- Stops a slack line from jumping out of a winch drum's groove.
- Datum: the inner face of the left frame side; the right one is 265 mm away.
- Turns on a fixed 12.7 mm rod, parallel to the drum's axis and 100.25 mm from it.
- Drum: the line's outermost radius is 80.2 mm, in a groove 1.8 mm deep.
- Drum flanges: 175 mm across and 5 mm thick, their inner faces at 47 and 229 mm.
- It must not touch a taut line or the flanges.
- Wet line, no grease, summer heat and frost.
- Two per winch, 40 a year.

To hold the line, the gap above it must be smaller than the groove's 1.8 mm. A 38.1 mm body gives 100.25 − 19.05 − 80.2 = 1.0 mm. The 13.5 mm bore lets it shift by 0.4 mm on the rod, so the gap stays between 0.6 and 1.4 mm.

That body would hit the drum's flanges, so both ends are necked to 22 mm. The necks pass the rims by 1.75 mm, and the body stops 5 mm short of each flange. The necks run on to the frame sides and locate the roller without collars.

I turn it from acetal, which runs wet on steel without grease and doesn't cut the line's jacket. A roller this long may grow by about 1.5 mm when warm and wet, so it is 262.2 mm long, with 2.8 mm of end play. It is drilled from both ends.

CAD program (CadQuery, mm):

```python
"""Keeper roller. It reaches down between the drum's flanges.

Z runs along its axis from its left end, which lies 1.4 mm to the right of the brief's datum. MOTOR_CHEEK_X, RING_CHEEK_X and DRUM_LEFT are places along the winch, where the datum is at -166.
"""

import cadquery as cq

EDGE = 0.8  # chamfer of turned ends and bores
MOTOR_CHEEK_X = 99
RING_CHEEK_X = -166
SPAN = MOTOR_CHEEK_X - RING_CHEEK_X
DRUM_L = 182
DRUM_LEFT = -119
ROLLER_D = 38.1
ROLLER_BORE = 13.5
ROLLER_PLAY = 1.4  # at each end: warm and wet, a long acetal roller grows by 1.5 in all
GUIDE_ROLLER_L = SPAN - 2 * ROLLER_PLAY
KEEPER_NECK_D, KEEPER_CLEAR = 22, 5  # where they pass the drum's flanges


def turned(*profile):
    """A body of revolution about Z through (radius, z) corners."""
    return cq.Workplane("XZ").polyline(profile).close().revolve(360, (0, 0), (0, 1))


def keeper_profile():
    start = DRUM_LEFT + KEEPER_CLEAR - RING_CHEEK_X - ROLLER_PLAY
    end, neck, r, top = start + DRUM_L - 2 * KEEPER_CLEAR, KEEPER_NECK_D / 2, ROLLER_D / 2, GUIDE_ROLLER_L
    return [(neck - EDGE, 0), (neck, EDGE), (neck, start), (r - EDGE, start), (r, start + EDGE), (r, end - EDGE), (r - EDGE, end), (neck, end), (neck, top - EDGE), (neck - EDGE, top)]


r = ROLLER_BORE / 2
keeper = turned((r + EDGE, 0), *keeper_profile(), (r + EDGE, GUIDE_ROLLER_L), (r, GUIDE_ROLLER_L - EDGE), (r, EDGE))

result = keeper
```
